In the front panel of a garden wagon, a low opening remains under the sill on which the parked handle rests. It has to be closed so that soil clods and small logs stay in. The opening is 33.5 mm high, 157 mm wide at the bottom and 164 mm at the top, between a bottom rail, a sill and two leaning posts, all of 13 mm square steel tube with a 1 mm wall. The closing piece is fixed to the rail and the sill. It bears only knocks from the load and from stones, outdoors. One is needed per wagon, 30,000 a year.

The rest of such a panel would be mesh, but an opening 33.5 mm high holds barely one row of diamonds, with loose strands at the edges. A flat plate closes it and gives a clean edge to weld.

I blank it from 1.5 mm DC01 sheet in one stroke. That is near enough to the tubes' 1 mm wall for one weld setting, and the plate weighs only about 61 g. The outline is the opening's own trapezium, with its sides leaning 5.5 degrees and the corners rounded to 1.5 mm. At the opening's exact size the plate would jam in any frame that comes out slightly tight. So the outline is 0.5 mm smaller on every side: 32.5 mm high, 156.4 mm wide at the bottom and 162.7 mm at the top. The weld bridges that gap. It has no holes or folds, since it carries no working load. It is powder coated with the panel.

CAD program (OpenSCAD, mm):

```openscad
// Notch plate.

$fn = 96;

BED_Z = 308;
ANGLE = 25;
TUBE = 13;
PANEL_Z = BED_Z + ANGLE + 2;
PANEL_H = 220;
TOP_Z = PANEL_Z + PANEL_H - TUBE / 2;
NOTCH_TOP = 104.5;
NOTCH_LEAN = 5.5;
SILL_Z = 388;
PLATE_T = 1.5;
PLATE_GAP = 0.5;  // to the tubes on every side, so that the plate enters a tight frame
CORNER_R = 1.5;

// Centre line of a notch post at the height z.
function notch(z) = NOTCH_TOP - (TOP_Z - z) * tan(NOTCH_LEAN);

NOTCH_HALF = TUBE / 2 / cos(NOTCH_LEAN);

low = PANEL_Z + TUBE;
high = SILL_Z - TUBE / 2;
inset = NOTCH_HALF + PLATE_GAP / cos(NOTCH_LEAN);
x_low = notch(low + PLATE_GAP) - inset;
x_high = notch(high - PLATE_GAP) - inset;
y_low = PLATE_GAP;  // from the bottom rail's top
y_high = high - low - PLATE_GAP;

linear_extrude(PLATE_T)
    offset(r = CORNER_R)
        offset(delta = -CORNER_R)
            polygon([[-x_low, y_low], [x_low, y_low], [x_high, y_high], [-x_high, y_high]]);
```
